The downstream half of a disposable syringe filter carries a PTFE membrane 13 mm across and 0.2 mm thick, polypropylene fleece down, on a bed at z = 0, and delivers the filtrate, leaving little behind, through a male Luer slip (tip 3.925–3.990 mm, 6% taper, at least 7.5 mm long, bore at most 2.9 mm). From above, a polypropylene inlet half enters with a spigot 13.6 mm across, whose flat land, from 11.8 mm outward, must end at z = 0.16 when its 15.5 mm flange stops at z = 0.9, the two becoming one tight body; a rim wraps this part's 15.5 mm edge down to z = −1.3 and leaves an 11.2 mm window at z = −1.5. It sees 6 bar over a blocked membrane, 15 bar once, 10 N sideways at the spout's tip, methanol, acetonitrile and one unloaded steam cycle at 121 °C, and 5,000,000 are needed a year.

The membrane needs close support and a way out for the filtrate, with little liquid left behind. Natural polypropylene stands the solvents and steam, and welds to the inlet half. It is injection moulded with a straight pull, so the Luer cone lies wholly in one side of the mould.

Six ring grooves, 0.5 mm wide and 0.2 mm deep, drain through four radial ones into a cross-shaped port. The bed continues over the bore, so no span exceeds 0.7 mm. Between spout and window, 1.3 mm remains under the grooves: about 8 MPa at 6 bar, as a plate clamped at the window.

A 13.2 mm seat centres the membrane. Above it, a 45° ramp leads to a 13.7 mm pilot, so the spigot has 0.2 mm a side to melt in an ultrasonic weld. A bead 0.1 mm high, under the land, is there to melt into the fleece and stop bypass.

The bore is only 1.6 to 1.8 mm and holds 24 µL. The spout's root sees about 11 MPa under the side push.

The model, in build123d:

```python
"""Outlet half."""

from build123d import *

STEP_DRAFT = 0.05  # lean of each low step
LUER_TAPER = 0.06  # ISO 80369-7, on the diameter
OPEN_D = 11.8  # 1.09 cm2 of open membrane
BEAD_D = 12.3  # under the land, a bead of the bed melts into the fleece and seals it to the outlet
BEAD_R = 0.3
BEAD_H = 0.1
WINDOW_D = 11.2
FLANGE_D = 15.5
FLANGE_EDGE_R = 0.2
STEP_FILLET = 0.15
JOINT_Z = 0.9  # the inlet's flange bottoms on the outlet's wall, and this stop sets the pinch
SEAT_D = 13.2  # it centres the membrane
SHEAR = 0.2  # the weld's interference, a side
SHEAR_Z = 0.35  # where the seat ends in a ramp of 45 degrees
PILOT_PLAY = 0.05  # a side
LEAD_IN_W = 0.3  # it is also the flash trap
LEAD_IN_H = 0.2
SPIGOT_D = SEAT_D + 2 * SHEAR
OUTLET_FLANGE_Z = -1.3
OUTLET_FACE_Z = -1.5
CONE_FILLET = 0.6
TIP_Z = -11.1
TIP_D = 3.96
TIP_CHAMFER = 0.15
CONE_ROOT_D = TIP_D + LUER_TAPER * (OUTLET_FACE_Z - TIP_Z)
BORE_TIP_D = 1.8
BORE_END_D = 1.6
BORE_END_Z = -0.6  # the bed goes on over the bore, and carries the membrane there
PORT_L = 1.5  # a cross-shaped port leads through it
PORT_DRAFT = 5
GROOVES = 6
GROOVE_PITCH = 0.85
GROOVE_W = 0.5
GROOVE_DRAFT = 15
GROOVE_DEPTH = 0.2
DRAINS = 4
JOINT = (FLANGE_D / 2 - STEP_DRAFT, JOINT_Z)
OUTLET_EDGE = [
    (WINDOW_D / 2, OUTLET_FACE_Z),
    (WINDOW_D / 2 + STEP_DRAFT, OUTLET_FLANGE_Z),
    (FLANGE_D / 2, OUTLET_FLANGE_Z),
]


def corners(section, *points):
    """The vertices of a section at these (r, z)."""
    return [section.vertices().sort_by_distance((r, z, 0))[0] for r, z in points]


def round_edge(section, edge):
    """Rounds step and flange of this half's edge, round which the rim lies."""
    fillet(corners(section, edge[1]), STEP_FILLET)
    fillet(corners(section, edge[2]), FLANGE_EDGE_R)


tip, cone_root = (TIP_D / 2, TIP_Z), (CONE_ROOT_D / 2, OUTLET_FACE_Z)
# Inside the wall, downward: lead-in, pilot, the ramp on which the weld starts, and the membrane's seat
pilot_r = SPIGOT_D / 2 + PILOT_PLAY
wall = [(pilot_r + LEAD_IN_W, JOINT_Z), (pilot_r, JOINT_Z - LEAD_IN_H), (pilot_r, SHEAR_Z + SHEAR + PILOT_PLAY),
        (SEAT_D / 2, SHEAR_Z), (SEAT_D / 2, 0)]
outer_groove_r = (OPEN_D - GROOVE_W) / 2
with BuildSketch() as groove:
    Trapezoid(GROOVE_W, GROOVE_DEPTH, 90 - GROOVE_DRAFT, rotation=180, align=(Align.CENTER, Align.MIN))
with BuildPart() as half:
    # Spout, disc, flange and wall, with sealing bead and ring grooves in the bed
    with BuildSketch(Plane.XZ) as section:
        Polygon((0, 0), (0, BORE_END_Z), (BORE_END_D / 2, BORE_END_Z), (BORE_TIP_D / 2, TIP_Z), tip, cone_root,
                *OUTLET_EDGE, JOINT, *wall, align=None)
        chamfer(corners(section, tip), TIP_CHAMFER)
        fillet(corners(section, cone_root), CONE_FILLET)
        round_edge(section, OUTLET_EDGE)
        with Locations((BEAD_D / 2, BEAD_H - BEAD_R)):
            Circle(BEAD_R)
        with Locations([(outer_groove_r - k * GROOVE_PITCH, 0) for k in range(GROOVES)]):
            add(groove.sketch, mode=Mode.SUBTRACT)
    revolve(axis=Axis.Z)
    # Radial drains lead from the grooves to the middle, and the port from there into the bore
    with BuildSketch([Plane.XZ.rotated((0, 0, k * 360 / DRAINS)) for k in range(DRAINS)]):
        add(groove.sketch)
    extrude(amount=outer_groove_r, mode=Mode.SUBTRACT)
    with BuildSketch():
        with PolarLocations(0, DRAINS // 2, angular_range=180):
            Rectangle(PORT_L, GROOVE_W)
    extrude(amount=BORE_END_Z, taper=PORT_DRAFT, mode=Mode.SUBTRACT)

result = half.part
```
